- Carries a servo motor's magnet rotor, encoder and output. Datum: mounting face, positive to the rear.
- Output end 14 h6 from -30 to 0; keyway 5 wide, 3 deep, 20 long.
- Front bearing 15 x 35 x 11 at 4 to 15, held both ways, with a standard circlip in front. Rear bearing 10 x 26 x 8 from 87.8, pushed forward by a spring.
- Glued rotor core at 23.4 to 78.7: bore 14.085, with a tab 3.96 wide that ends 5.75 from the axis.
- A brass ring, 14 H7 and 3 thick, grips at each end of the core; up to 100 °C.
- Encoder hub, bore 6, from 101.7 to 117.2; set screws at 114.7.
- Fixed bores that the shaft must clear: 14.5 from -0.5 to 1.3 in the front flange, 8.6 from 97 to 99.2 in the rear bracket.
- Loads: 196 N across at -15, 68 N along, 3.82 N m, 5000 rpm.
- 100,000 a year.

Everything that runs true sits on this piece, so it is turned from C45 and its seats are ground in one holding. Centre holes at both ends carry it. Each is a drilling of 2.5 that opens in a 60° cone, 4 wide at the end face: a plain drilling would offer the grinder's centres only its sharp edge, where the cone gives them a band 1.5 long. The tail's end face is 5.39 across, so a rim of 0.7 stays round the cone.

A collar of 18 from 15 to 20.4 parts the two sides: the front bearing stops against one face and the front brass ring against the other. From there every diameter falls toward its end, so all parts go on from the ends: 15.005 and 13.995 forward; 14.045, 13, 10.005, 8 and 5.99 rearward.

The core's seat is 14.045 because brass outgrows steel by about 0.010 mm at 100 °C and the rings must stay tight. A keyway with its floor 5.6 from the axis takes the tab.

Run-outs 0.2 deep free the grinding wheel. The one beside the collar, 13.6 across, has the highest bending stress: 58 N from the rear bearing x 71 mm gives 17 MPa, low for this steel.

The part in FreeCAD (millimetres):

```python
"""Shaft."""

import math
import FreeCAD as App
import Part
from FreeCAD import Vector

FRONT_BORE = 15
FRONT_W = 11
FRONT_AT = 4
REAR_BORE = 10
REAR_AT = 87.8
JOURNAL_FIT = 0.005
RETAINER_AT = FRONT_AT + FRONT_W
CLIP_GROOVE_D = 14.3
CLIP_GROOVE_W = 1.1
STACK_FRONT = 23.4
CORE_SEAT = 14
CORE_KEY_W, CORE_KEY_FLOOR = 4, 5.6
BALANCE_T = 3
PRESS = 0.045
SHAFT_D, SHAFT_OUT, TIP_CHAMFER = 13.995, 30, 0.8
KEY_W, KEY_DEPTH, KEY_L = 5, 3, 20
CENTRE_D, CENTRE_DEPTH, CENTRE_MOUTH = 2.5, 4, 4
JOURNAL_FRONT, COLLAR_D = 1.7, 18
COLLAR_REAR = STACK_FRONT - BALANCE_T
SEAT_REAR, SHOULDER_D = 82.5, 13
NECK_D, NECK_AT, TAIL_D, TAIL_AT, TAIL_END = 8, 96.3, 5.99, 100.5, 117
UNDERCUT_W, UNDERCUT_DEPTH, STEP_CHAMFER = 0.9, 0.2, 0.3
DISC_HUB_BORE = 6


def lean(height, degrees):
    """How far a drafted wall moves over its height."""
    return height * math.tan(math.radians(degrees))


def section(points):
    """The half section of a round piece, from (radius, z) points."""
    return Part.Face(Part.makePolygon([Vector(r, 0, z) for r, z in [*points, points[0]]]))


def turned(points):
    """The round piece with that half section."""
    return section(points).revolve(Vector(0, 0, 0), Vector(0, 0, 1), 360)


def blind_hole(d, depth, point=140):
    """A blind hole that runs to -Z."""
    return turned([(0, 0), (d / 2, 0), (d / 2, -depth), (0, -depth - lean(d / 2, 90 - point / 2))])


def slot(start, end, width, floor, height):
    """A round-ended slot along Z, between its end centres, from its floor out to -Y."""
    r = width / 2
    a, b = Vector(-r, -floor, start), Vector(-r, -floor, end)
    c, d = Vector(r, -floor, end), Vector(r, -floor, start)
    wire = Part.Wire([
        Part.LineSegment(a, b).toShape(),
        Part.Arc(b, Vector(0, -floor, end + r), c).toShape(),
        Part.LineSegment(c, d).toShape(),
        Part.Arc(d, Vector(0, -floor, start - r), a).toShape(),
    ])
    return Part.Face(wire).extrude(Vector(0, -height, 0))


SEAT_D = CORE_SEAT + PRESS
FRONT_JOURNAL, REAR_JOURNAL = FRONT_BORE + JOURNAL_FIT, REAR_BORE + JOURNAL_FIT
FRONT_STEPS = [(SHAFT_D, -SHAFT_OUT, JOURNAL_FRONT), (FRONT_JOURNAL, JOURNAL_FRONT, RETAINER_AT)]
REAR_STEPS = [(TAIL_D, TAIL_END, TAIL_AT), (NECK_D, TAIL_AT, NECK_AT), (REAR_JOURNAL, NECK_AT, REAR_AT),
              (SHOULDER_D, REAR_AT, SEAT_REAR), (SEAT_D, SEAT_REAR, COLLAR_REAR)]
FRONT_GROOVES = [(CLIP_GROOVE_D, FRONT_AT - CLIP_GROOVE_W, CLIP_GROOVE_W), (FRONT_BORE - 2 * UNDERCUT_DEPTH, RETAINER_AT - UNDERCUT_W, UNDERCUT_W)]
REAR_GROOVES = [(d - 2 * UNDERCUT_DEPTH, z, UNDERCUT_W) for d, z in ((DISC_HUB_BORE, TAIL_AT), (REAR_BORE, REAR_AT), (CORE_SEAT, COLLAR_REAR))]


def stepped(steps, first_chamfer):
    """The contour over steps that rise to the collar, each with a lead-in."""
    points = []
    for k, (d, start, end) in enumerate([*steps, (COLLAR_D, steps[-1][2], (RETAINER_AT + COLLAR_REAR) / 2)]):
        edge = STEP_CHAMFER if k else first_chamfer
        points += [(d / 2 - edge, start), (d / 2, start + math.copysign(edge, end - start)), (d / 2, end)]
    return points


centre_hole = blind_hole(CENTRE_D, CENTRE_DEPTH, point=118)
# a cone of 60 degrees, on which the grinder's centres bear
mouth_depth = lean(CENTRE_MOUTH / 2, 60)
centre_mouth = Part.makeCone(0, CENTRE_MOUTH / 2, mouth_depth, Vector(0, 0, -mouth_depth))

shaft = turned([(0, -SHAFT_OUT), *stepped(FRONT_STEPS, TIP_CHAMFER)[:-1], *stepped(REAR_STEPS, STEP_CHAMFER)[-2::-1], (0, TAIL_END)])
for d, start, width in FRONT_GROOVES + REAR_GROOVES:
    r = d / 2
    shaft = shaft.cut(turned([(r, start), (r + 1, start), (r + 1, start + width), (r, start + width)]))
shaft = shaft.removeSplitter()

for place in (App.Placement(Vector(0, 0, -SHAFT_OUT), App.Rotation(Vector(1, 0, 0), 180)),
              App.Placement(Vector(0, 0, TAIL_END), App.Rotation())):
    for tool in (centre_hole, centre_mouth):
        shaft = shaft.cut(tool.transformed(place.toMatrix()))

# the output keyway runs out through the tip
key_reach = KEY_L - KEY_W / 2
shaft = shaft.cut(slot(-SHAFT_OUT - key_reach, -SHAFT_OUT + key_reach, KEY_W, SHAFT_D / 2 - KEY_DEPTH, KEY_DEPTH + 1))
# takes the tabs of the rotor's laminations
shaft = shaft.cut(slot(STACK_FRONT, REAR_AT, CORE_KEY_W, CORE_KEY_FLOOR, 2))

result = shaft
Part.show(result)
```
